The lower skirt of a robot slides as its bumper. This part carries the skirt's right half.

Datum: floor centre; x backward, y right, z up.
- Skirt: 3 mm ABS, hem at z 56, with notches 14 wide and 3.5 high at x ±50.
- Floor plate at z 70 to 76, with slots for 6 mm shoulder screws (shoulder 10 long, M5) at x −154 and 150, y 133.
- Travel 10 back and 6 forward, ended by 26 mm rubber sleeves on the plate at (−118, 155) and (118, 133).
- Centring spring, 13 across and 34 long, in a window of the plate at x 105 to 139, y 159.5, z 73.
- Light barrier at (150, 119), 5 mm gap at z 82.7: dark after 3 mm either way.
- Kick rims hang below on M4 screws at (−166, 148) and (±108, 176).
- Knocks of 80 N, kicks of 100 N.
- 100 a year.

Guides, stops, spring and sensor all have to agree with each other, so I put them on one rail. It is printed in PA12, which follows the skirt's double curve and slides on the plate without grease.

A 3 mm wall is glued inside the skirt. Two lugs in the hem's notches set its place while the glue cures.

Two feet, 26 mm long and 18 high, rest on the plate. The shoulder screws sink 3.6 mm into them, which leaves 0.4 mm of play under the plate. The feet's ends stand 10 mm and 6 mm from the rubber sleeves, and so set the travel.

Two jaws hold the spring's ends, so one spring centres both ways. On the rear foot, two 2 mm vanes leave a 6 mm window round the light beam: 3 mm each way. They pass through the barrier and can't strike it. Three lower feet take M4 inserts for the rims.

The part in CadQuery (millimetres):

```python
"""Right skirt rail."""

import math
import cadquery as cq

BODY_ROWS = [  # z, nose x, corner x, corner y, x of the widest place, half width, tail x
    (20, -233, -179, 146, -6, 222, 228),
    (60, -247, -190, 155, -6, 236, 240),
    (110, -256, -200, 160, -5, 247, 248),
    (170, -258, -208, 162, -3, 249, 250),
    (230, -250, -210, 161, 0, 240, 248),
    (290, -238, -205, 159, 8, 216, 232),
    (350, -225, -197, 157, 19, 190, 211),
    (410, -212, -186, 156, 28, 177, 203),
    (480, -197, -172, 154, 33, 172, 203),
    (600, -172, -149, 152, 40, 169, 204),
    (800, -131, -111, 148, 51, 166, 203),
    (1020, -86, -69, 143, 62, 162, 199),
]
CORNER_BLEND, BROW_BLEND, EDGE_BLEND = 26, 25, 22  # legs of the blends: front corners, brow, shoulder's edge
NECK_X, NECK_Z, LEAN = 61, 938, 18  # the neck's foot; the shoulder and the pan axis lean forward together
CROWN, DROOP = 0.0007, 0.001  # the shoulder falls away by so much a mm squared, to the sides and to the back
WALL = 3
BOND = 0.2
LAP = 8
HEM_Z = 56
BACK_SPLIT = 600
HEM_LUGS, HEM_LUG = (-50, 50), (14, 3.5)  # x of the notches in the hem that locate the skirt's rail, and their size
FLOOR_Z = 70
FLOOR_HALF = 166
FLOOR_T = 6
POST_AT = [(-118, 155), (-45, 104), (118, 133)]
GUIDE_Y, GUIDE_D, GUIDE_L, GUIDE_PLAY, GUIDE_FOOT = 133, 6, 10, 0.4, (26, 18)  # the skirt slides on four shoulder screws in slots of the floor plate; its feet, so long and high
BUMP_RANGE = (-6, 10)
BUMP_TRIP = 3
POST_BUFFER = (26, 15.4, 18)  # rubber sleeves on the corner posts: outside, free bore and length
FORK = (6.4, 22, 13.4)
VANE = (10, 2)
RETURN_X = 105
RETURN_L = 34
RETURN_D = 13
RETURN_WALL = 5
SKIRT_SCREW = (-166, 148)
SIDE_RIM_SCREW = (108, 176)
FLOOR_TOP = FLOOR_Z + FLOOR_T
GUIDE_X = [x + s * (POST_BUFFER[0] + GUIDE_FOOT[0]) / 2 - travel for s, (x, _), travel in zip((-1, 1), POST_AT[::2], BUMP_RANGE[::-1])]
RETURN_Y = FLOOR_HALF - RETURN_D / 2
RETURN_Z = FLOOR_Z + FLOOR_T / 2
SIDES = (-1, 1)


def sin(degrees):
    return math.sin(math.radians(degrees))


def cos(degrees):
    return math.cos(math.radians(degrees))


def tan(degrees):
    return math.tan(math.radians(degrees))


def bores(points, z, d, depth):
    """Cylinders that stand on height z, to cut holes from below."""
    return cq.Workplane("XY", origin=(0, 0, z)).pushPoints(points).circle(d / 2).extrude(depth)


def block(x, y, z):
    """A box between two x, two y and two z."""
    (x0, x1), (y0, y1), (z0, z1) = sorted(x), sorted(y), sorted(z)
    return cq.Workplane("XY").box(x1 - x0, y1 - y0, z1 - z0, centered=False).translate((x0, y0, z0))


def row_at(z):
    """The body's section at any height, on smooth curves through its rows."""
    k = max(i for i, row in enumerate(BODY_ROWS[:-1]) if row[0] <= z or i == 0)

    def slope(i, c):
        rows = BODY_ROWS[max(i - 1, 0):i + 2]
        runs = [(b[0] - a[0], (b[c] - a[c]) / (b[0] - a[0])) for a, b in zip(rows, rows[1:])]
        return sum(rate / h for h, rate in runs) / sum(1 / h for h, _ in runs)

    a, b = BODY_ROWS[k], BODY_ROWS[k + 1]
    h = b[0] - a[0]
    t = (z - a[0]) / h
    return [(1 + 2 * t) * (1 - t) ** 2 * a[c] + t * (1 - t) ** 2 * h * slope(k, c) + t * t * (3 - 2 * t) * b[c] + t * t * (t - 1) * h * slope(k + 1, c) for c in range(1, 7)]


def wall_point(u, z):
    """Round the section: u is 0 at the nose, 1 to 2 in the corner's blend, 3 at the widest place and 4 at the tail."""
    if u < 0:
        p = wall_point(-u, z)
        return cq.Vector(p.x, -p.y, z)
    nose, corner_x, corner_y, widest, half, tail = row_at(z)
    if u >= 3:
        return cq.Vector(widest + (tail - widest) * sin(90 * (u - 3)), half * cos(90 * (u - 3)), z)
    front_r = (corner_y**2 + (corner_x - nose) ** 2) / (2 * (corner_x - nose))
    flank_r = ((widest - corner_x) ** 2 + (half - corner_y) ** 2) / (2 * (half - corner_y))
    a = math.degrees(math.asin(corner_y / front_r) - CORNER_BLEND / front_r) * min(u, 1)
    b = math.degrees(math.asin((widest - corner_x) / flank_r) - CORNER_BLEND / flank_r) * min(3 - u, 1)
    front = cq.Vector(nose + front_r * (1 - cos(a)), front_r * sin(a), z)
    flank = cq.Vector(widest - flank_r * sin(b), half - flank_r * (1 - cos(b)), z)
    t = min(max(u - 1, 0), 1)
    reach = (flank - front).Length / 3 / cos((90 - a - b) / 4) ** 2
    p = front + cq.Vector(sin(a), cos(a), 0) * reach
    q = flank - cq.Vector(cos(b), sin(b), 0) * reach
    return front * (1 - t) ** 3 + p * (3 * t * (1 - t) ** 2) + q * (3 * t * t * (1 - t)) + flank * t**3


def roof_z(p):
    return NECK_Z + (p.x - NECK_X) * tan(LEAN) - CROWN * p.y**2 - DROOP * max(p.x - NECK_X, 0) ** 2


def eave(u):
    """Where wall and shoulder would meet without their blend."""
    z = NECK_Z
    for _ in range(8):
        z = roof_z(wall_point(u, z))
    return z


def skin_point(u, v):
    """Up the wall: v is 0 at the lowest row and 1 where the shoulder's blend begins."""
    t = min(max(abs(u) - 1, 0), 1)
    leg = BROW_BLEND + (EDGE_BLEND - BROW_BLEND) * t * t * (3 - 2 * t)
    return wall_point(u, BODY_ROWS[0][0] + (eave(u) - leg - BODY_ROWS[0][0]) * v)


def skin_normal(u, v):
    p = skin_point(u, v)
    return p, (skin_point(u, v + 1e-5) - p).cross(skin_point(u + 1e-5, v) - p).normalized()


half_us = [0, 0.2, 0.4, 0.6, 0.8, 0.92, 1, 1.15, 1.32, 1.5, 1.68, 1.85, 2, 2.07, 2.18, 2.35, 2.55, 2.78, 3, 3.14, 3.28, 3.42, 3.56, 3.7, 3.85, 4]
us = [-u for u in half_us[:0:-1]] + half_us
waist = [wall_point(u, BACK_SPLIT) for u in us]
run = [0.0]
for a, b in zip(waist, waist[1:]):
    run.append(run[-1] + (b - a).Length)
rings = [[skin_normal(u, k / 28) for u in us[:-1]] for k in range(29)]

UNDER = WALL + BOND  # where what is glued behind a panel begins
FAR = 320


def core(depth):
    """All that lies deeper under the outside, at the height of the rail."""
    hoops = [
        cq.Wire.assembleEdges([cq.Edge.makeSpline([p - n * depth for p, n in ring], periodic=True, parameters=run)])
        for ring in rings
    ]
    wall = cq.Workplane(obj=cq.Solid.makeLoft(hoops)).faces("%BSPLINE").val()
    slab = block((-FAR, FAR), (-FAR, FAR), (HEM_Z - LAP, FLOOR_TOP + GUIDE_FOOT[1] + 2 + LAP))
    inside = min(slab.val().split(wall).Solids(), key=lambda s: s.BoundingBox().DiagonalLength)
    return cq.Workplane(obj=inside)


def make_left_skirt_rail():
    """Glued in the skirt, with two lugs in the hem's notches. Two feet slide on the floor plate and meet the buffers, two jaws hold the spring, and three feet carry the rims."""
    (front, side), (long, high), (reach, thin) = SKIRT_SCREW, GUIDE_FOOT, VANE
    toe, top, vane_z, jaw = -GUIDE_Y + 8, FLOOR_TOP + high + 2, FLOOR_TOP + FORK[2] / 2, RETURN_D / 2 + BOND
    guides = [(x, -GUIDE_Y) for x in GUIDE_X]
    screws = [(front, -side)] + [(s * SIDE_RIM_SCREW[0], -SIDE_RIM_SCREW[1]) for s in SIDES]

    jaws = block(
        (RETURN_X - RETURN_WALL, RETURN_X + RETURN_L + RETURN_WALL),
        (-RETURN_Y + jaw, -FAR + 5),
        (RETURN_Z - jaw - WALL, RETURN_Z + jaw + WALL),
    ).cut(block((0, FAR), (0, -FLOOR_HALF - 1), (FLOOR_Z - GUIDE_PLAY, FLOOR_TOP + GUIDE_PLAY)))

    rail = block((front - 8, GUIDE_X[1] + long / 2 + 1), (-side + 8, -FAR), (HEM_Z, top)).cut(core(UNDER + WALL))
    for x in GUIDE_X:
        rail = rail.union(block((x - long / 2, x + long / 2), (toe, -FAR + 5), (FLOOR_TOP, FLOOR_TOP + high)))
    for s in SIDES:
        rail = rail.union(block((GUIDE_X[1] + s * BUMP_TRIP, GUIDE_X[1] + s * long / 2), (toe, toe + reach), (vane_z - thin / 2, vane_z + thin / 2)))
    for x, y in screws:
        rail = rail.union(block((x - 7, x + 7), (y + 7, -FAR + 5), (HEM_Z, FLOOR_Z - 3)))
    rail = rail.union(jaws).intersect(core(UNDER))

    lug_outside, lug_inside = core(WALL / 2), core(UNDER + 1)
    lug_half, lug_top = (HEM_LUG[0] - BOND) / 2, HEM_Z + HEM_LUG[1] - BOND / 2
    for x in HEM_LUGS:
        lug = (
            block((x - lug_half, x + lug_half), (-FLOOR_HALF, -FAR + 5), (HEM_Z, lug_top))
            .edges("|Y and >Z")
            .fillet(3.2 - BOND / 2)
        )
        rail = rail.union(lug.intersect(lug_outside).cut(lug_inside))

    return (
        rail.cut(block((RETURN_X, RETURN_X + RETURN_L), (-RETURN_Y + jaw, -RETURN_Y - jaw), (RETURN_Z - jaw, RETURN_Z + jaw)))
        .cut(bores(guides, FLOOR_TOP, GUIDE_D + BOND, GUIDE_L - FLOOR_T - GUIDE_PLAY))
        .cut(bores(guides, FLOOR_TOP, 6, 15))
        .cut(bores(screws, HEM_Z, 5, 10))
    )


left = make_left_skirt_rail()

result = left.mirror("XZ")
```
